In a folding knife with a wire assist spring, this plate closes the upper side of the blade's slot and lets both hooked ends of the 1.8 mm wire pass down through it. Measured from the pivot axis, x to the butt and y to the back, the front hook swings with the blade at 5.6 mm radius from 29° clockwise through 175°, and the tail hook bears at (69, 11.2) on the rear end of a 2.2 mm wide slot in the spacer below, which runs forward to x = 56.7. The plate must stop a 4.97 mm barrel with a flat 2.1 mm from its axis on the +y side from turning, hold a 3 mm stop pin at (−3, 10.7) against 555 N, pass M2 screws at (29.5, 10.5), (44, 10.5) and (93.3, 9.1), and anchor M2 cover screws at (10.6, 9.1) and (83.5, −5.9) under recessed steel and (19.8, 9.4) and (66, 3.3) under wood, and continue the handle's 5.3 mm lanyard hole at (101, −2.1); output is 30,000 a year in damp pockets.

With this many openings in one flat piece, a progressive die pays at 30,000 a year. Nothing here has to spring, so plain stainless 430 does, 1.2 mm thick. The stop pin then bears at 555 / (3 × 1.2) = 154 MPa, in a hole reamed to 3.02 mm.

The barrel sits in a D-shaped hole with 0.1 mm of play at the flat. Round it runs an arc slot 3.2 mm wide, with 5° to spare at each end. The web between the two is 1.47 mm, still wider than the sheet is thick, which the punches need.

The tail's slot runs 0.9 mm further back than the spacer's. That leaves room for the bend of the hook, so the wire bears on the thick spacer and not on this edge.

Under the steel covers, drawn collars give the M2 screws 2 mm of thread. Under wood the plate stays flat.

The model, in CadQuery:

```python
"""Spring liner."""

import math

import cadquery as cq

LINER_T = 1.2
BACK = (-8.4, 13.5), (50, 14.4), (88.6, 14.1)
NOSE, CHIN, BUTT, BELLY_R = (-11, 2.5), (-1.5, -11.2), (106.5, -18.9), 166
CORNER_R = 1.5  # the blanking die's corners
LANYARD, LANYARD_D = (101, -2.1), 5.3
FRONT_SCREWS, SCALE_SCREWS, REAR_SCREWS = [(10.6, 9.1)], [(19.8, 9.4), (66, 3.3)], [(83.5, -5.9)]
COLLARS = FRONT_SCREWS + REAR_SCREWS  # the liners are tapped in drawn collars under steel, and flat under wood
COVER_SCREWS = COLLARS + SCALE_SCREWS
UPPER_FRAME = [(44, 10.5), (93.3, 9.1)]  # these end in the backspacer
UPPER_LINER_SCREW = (29.5, 10.5)
SCREW_D = 2
SCREW_CLEAR = 2.2
COLLAR_H = 0.8
PIVOT_D = 5
PIVOT_PLAY = 0.03
FLAT_Y = 2.1
FLAT_PLAY = 0.1
PIN, SWING = (-3, 10.7), 175
PIN_BORE = 3.02
WIRE_D = 1.8
CRANK_R = 5.6
CRANK_ANGLE = 29
TAIL, TAIL_TRAVEL = (69, 11.2), 11
CRANK_SLOT_W = 3.2
SLOT_W = 2.2


def blank():
    nose, chin, butt = (cq.Vector(*point) for point in (NOSE, CHIN, BUTT))
    back_start, back_mid, back_end = (cq.Vector(*point) for point in BACK)
    back = cq.Edge.makeThreePointArc(back_start, back_mid, back_end)
    rear = cq.Edge.makeTangentArc(back_end, back.tangentAt(1), butt)
    belly = cq.Workplane().moveTo(*BUTT).radiusArc(CHIN, -BELLY_R).val()
    lower_nose = cq.Edge.makeTangentArc(nose, cq.Vector(0, -1, 0), chin)
    upper_nose = cq.Edge.makeTangentArc(nose, cq.Vector(0, 1, 0), back_start)
    outline = cq.Wire.assembleEdges([back, rear, belly, lower_nose, upper_nose])

    back_corner, chin_corner, butt_corner = (
        cq.selectors.NearestToPointSelector((x, y, LINER_T / 2)) for x, y in (BACK[0], CHIN, BUTT)
    )
    return (
        cq.Workplane()
        .add(outline)
        .toPending()
        .extrude(LINER_T)
        .edges("|Z")
        .edges(back_corner + chin_corner + butt_corner)
        .fillet(CORNER_R)
    )


def tail_slot(longer=0):
    """Closed, the spring's tail bears on the rear end in the backspacer; once the spring is spent, it slides forward."""
    length = TAIL_TRAVEL + SLOT_W + longer
    rear_end = TAIL[0] + WIRE_D / 2 + longer
    return cq.Workplane().center(rear_end - length / 2, TAIL[1]).slot2D(length, SLOT_W).extrude(LINER_T)


def d_hole():
    """It keeps the barrel from turning."""
    r = PIVOT_D / 2 + PIVOT_PLAY
    flat = FLAT_Y + FLAT_PLAY
    x = math.sqrt(r**2 - flat**2)
    return cq.Workplane().moveTo(-x, flat).threePointArc((0, -r), (x, flat)).close().extrude(LINER_T)


def crank_slot():
    """An arc for the front hook."""
    start, sweep = CRANK_ANGLE + 5, -SWING - 10
    inner, outer = CRANK_R - CRANK_SLOT_W / 2, CRANK_R + CRANK_SLOT_W / 2

    def polar(r, angle):
        return r * math.cos(math.radians(angle)), r * math.sin(math.radians(angle))

    return (
        cq.Workplane()
        .moveTo(*polar(outer, start))
        .threePointArc(polar(outer, start + sweep / 2), polar(outer, start + sweep))
        .tangentArcPoint(polar(inner, start + sweep), relative=False)
        .threePointArc(polar(inner, start + sweep / 2), polar(inner, start))
        .tangentArcPoint(polar(outer, start), relative=False)
        .close()
        .extrude(LINER_T)
    )


outer_face = LINER_T
frame_screws = UPPER_FRAME + [UPPER_LINER_SCREW]

collars = (
    cq.Workplane(origin=(0, 0, outer_face))
    .pushPoints(COLLARS)
    .circle((SCREW_D + LINER_T) / 2)
    .extrude(COLLAR_H, both=True)
)

plate = (
    blank()
    .cut(d_hole())
    .cut(crank_slot())
    .cut(tail_slot(WIRE_D / 2))  # with room for the bend of its hook
    .union(collars)
)
for at, d in [([LANYARD], LANYARD_D), ([PIN], PIN_BORE), (COVER_SCREWS, SCREW_D), (frame_screws, SCREW_CLEAR)]:
    plate = plate.cut(cq.Workplane().pushPoints(at).circle(d / 2).extrude(LINER_T + COLLAR_H))

result = plate
```
